Each drive wheel of a 52 kg indoor robot hangs on a swing that tilts about a fixed steel pin. This part is the bearing between swing and pin, one at each end of the pin.

- Pin: 9.9 mm diameter.
- Swing: a 4 mm steel cheek with a reamed 14 mm hole.
- Outside the cheek, 5 mm away, stands the leg of the fixed bridge. The swing must not rub on it steel to steel.
- Motion: 4.5° of tilt, only when a wheel meets a dip.
- Load per bearing: up to 340 N across the pin, and 130 N along it when the wheel drives or brakes.
- Dry rooms. Nobody will reach it with an oil can.
- 240 a year.

Small, slow tilting under modest load calls for a plain bearing. A ball bearing would rock on the same few spots. I turn it from phosphor bronze, which runs well on steel, but not dry. As no oil will follow, the bore and the flange's face must be greased before the swing goes between the bridge's legs; for a few degrees of tilt now and then, that is enough.

The 10 mm bore leaves 0.1 mm on the pin, part of which the press fit takes up. It runs through the whole 8.5 mm length, so the pressure is 340 / (9.9 x 8.5) = 4 MPa, little for bronze.

The seat is 14.06 mm across and 4 mm long, a press fit that fills the cheek. Its first 0.5 mm tapers to 13.2 to lead it into the hole.

The flange does the second job. At 4.5 mm thick it fills the gap to the bridge except for 0.5 mm, so the thrust of driving goes bronze to steel. Its 18 mm diameter gives the press a shoulder, and the 130 N spread over its face comes to under 1 MPa.

The model, in CadQuery:

```python
"""Pivot bush."""

import cadquery as cq

PIVOT_D = 10
SWING_T = 4

BUSH = (PIVOT_D, 14, 18, 4.5)  # bore, seat, flange, its thickness
PIVOT_BUSH = [(BUSH[0] / 2, 0), (BUSH[1] / 2 - 0.4, 0), (BUSH[1] / 2 + 0.03, 0.5), (BUSH[1] / 2 + 0.03, SWING_T), (BUSH[2] / 2, SWING_T), (BUSH[2] / 2, SWING_T + BUSH[3]), (BUSH[0] / 2, SWING_T + BUSH[3])]

result = cq.Workplane("XZ").polyline(PIVOT_BUSH).close().revolve(360, (0, 0, 0), (0, 1, 0))
```
